This piece joins a robot's load beam to the lift pin below it, at each of four corners, so we need 1,200 a year.

Take the point on the beam's flat underside straight above the middle of the lift pin as datum, with y along the beam. The pin runs along y in a steel lug, 45 mm wide and 88 mm long, centred on the datum; the lug's top is 15 mm below the beam. At y 62 a round boss comes down through the beam, with a 30 mm spigot. Round that point the beam has four M6 countersunk holes on a 52 mm square. At the datum, on two of the corners, an M8 screw comes down from a cart-locating pin and reaches 10 mm below the beam's underside.

The corner carries 4 kN downward. Inside, the beam is 130 mm wide, with 8 mm radii in its corners.

Beam and lug are 15 mm apart, so a plain 15 mm plate fills the gap and passes the 4 kN straight down in compression. S355 welds well to the lug and boss, and the outline is a simple laser cut.

The plate is 76 mm wide, which takes in the 52 mm screw square with metal to spare and stays clear of the beam's corner radii. It begins flush with the lug's end at y −44, so the lug is backed over its whole length, and runs to y 100, 12 mm past the last screws. The corners have a 5 mm radius.

A 30.2 mm hole at y 62 locates the boss for welding. Four M6 threads round it take the beam's screws, and an M8 thread at the datum gives the pin's screw its 10 mm of grip. All five are tapped after welding, so heat and spatter cannot spoil them. The two M6 threads at y 36 come out only 0.5 mm beside the lug, so the welds along its sides run from y −44 to y 28 and stop there; otherwise the drill would come out through the bead. Every plate has the M8 thread, so one piece serves all corners.

CAD program (build123d, mm):

```python
"""Seat plate."""

import math
from typing import NamedTuple
from build123d import *

HEIGHT = 350
CLEARANCE = 30
RUBBER_T = 4
STRIP_T = 6
BEAM_T = 6
BEAM_Z = HEIGHT - RUBBER_T - STRIP_T
BOSS_Y = 62
BOSS_SCREW_PITCH = 52
FLOOR_T = 8
DECK_T = 12
WEB_H = 120
FLOOR_Z = CLEARANCE + FLOOR_T
DECK_Z = FLOOR_Z + WEB_H + DECK_T
LAND_DEPTH = 1.5
LAND_Z = DECK_Z - LAND_DEPTH
AXIS_H = 42
AXIS_Z = LAND_Z + AXIS_H
RISE = 86
LUG = 45
LUG_L = 88
UPPER_SEAT_W = 76
UPPER_SEAT_END = 100
BOSS_SPIGOT = 30
UPPER_SEAT_TOP = BEAM_Z - BEAM_T - AXIS_Z - RISE
DOWN = (0, 0, -1)
SIDES = (1, -1)
PITCH = {3: 0.5, 4: 0.7, 5: 0.8, 6: 1, 8: 1.25, 10: 1.5, 12: 1.75, 16: 2}


class Holes(NamedTuple):
    """Like holes from their mouths: drilled, tapped or reamed to a depth, with a 90 degree sink at the mouth."""

    points: list
    along: tuple
    d: float
    depth: float
    kind: str = "drill"
    blind: bool = False
    sink: float = 0

    @property
    def pitch(self):
        return PITCH[self.d]

    @property
    def pilot(self):
        """Diameter and depth of the drill that goes first."""
        if self.kind == "tap":
            return round(self.d - self.pitch, 2), self.depth + self.blind * math.ceil(3 * self.pitch)
        if self.kind == "ream":
            return self.d - 0.3, self.depth + self.blind
        return self.d, self.depth


def grid(pitch_x, pitch_y, at=(0, 0)):
    return [(at[0] + i * pitch_x / 2, at[1] + j * pitch_y / 2) for i in SIDES for j in SIDES]


def level(points, z=0):
    return [(x, y, z) for x, y in points]


def outline(points):
    """A polygon; a third number rounds that corner."""
    with BuildSketch() as sketch:
        with BuildLine():
            Polyline(*[p[:2] for p in points], close=True)
        make_face()
        for x, y, r in (p for p in points if len(p) == 3 and p[2]):
            fillet(sketch.vertices().sort_by_distance((x, y, 0))[0], r)
    face = sketch.sketch.face()
    return face if face.normal_at().Z > 0 else -face


def profile(points):
    """The half section (radius, z) of a turned piece."""
    return Plane.XZ * outline(points)


def hole_cutter(row):
    r, (pilot, deep) = row.d / 2, row.pilot
    mouth = [(row.sink / 2, 0), (r, row.sink / 2 - r)] if row.sink else [(r, 0)]
    step = [(pilot / 2, row.depth), (pilot / 2, deep)] if deep > row.depth else []
    end = (0, deep + 0.3 * pilot) if row.blind else (0, row.depth)
    with BuildPart() as part:
        revolve(profile([(0, 0), *mouth, (r, row.depth), *step, end]), Axis.Z)
    return part.part


def drill(rows):
    """Cuts the rows of holes from the piece that is being built."""
    for row in rows:
        cutter = hole_cutter(row)
        with Locations(*[Plane(p, z_dir=row.along) for p in row.points]):
            add(cutter, mode=Mode.SUBTRACT)


SEAT_PLATE_T = UPPER_SEAT_TOP - LUG / 2
SEAT_PLATE_HOLES = [Holes(level(grid(BOSS_SCREW_PITCH, BOSS_SCREW_PITCH, (0, BOSS_Y))), DOWN, 6, SEAT_PLATE_T, "tap"), Holes([(0, 0, 0)], DOWN, 8, SEAT_PLATE_T, "tap")]
holes = SEAT_PLATE_HOLES

with BuildPart() as part:
    with BuildSketch():
        with Locations((0, (UPPER_SEAT_END - LUG_L / 2) / 2)):
            RectangleRounded(UPPER_SEAT_W, UPPER_SEAT_END + LUG_L / 2, 5)
        with Locations((0, BOSS_Y)):
            Circle(BOSS_SPIGOT / 2 + 0.1, mode=Mode.SUBTRACT)
    extrude(amount=-SEAT_PLATE_T)
    drill(holes)

result = part.part
```
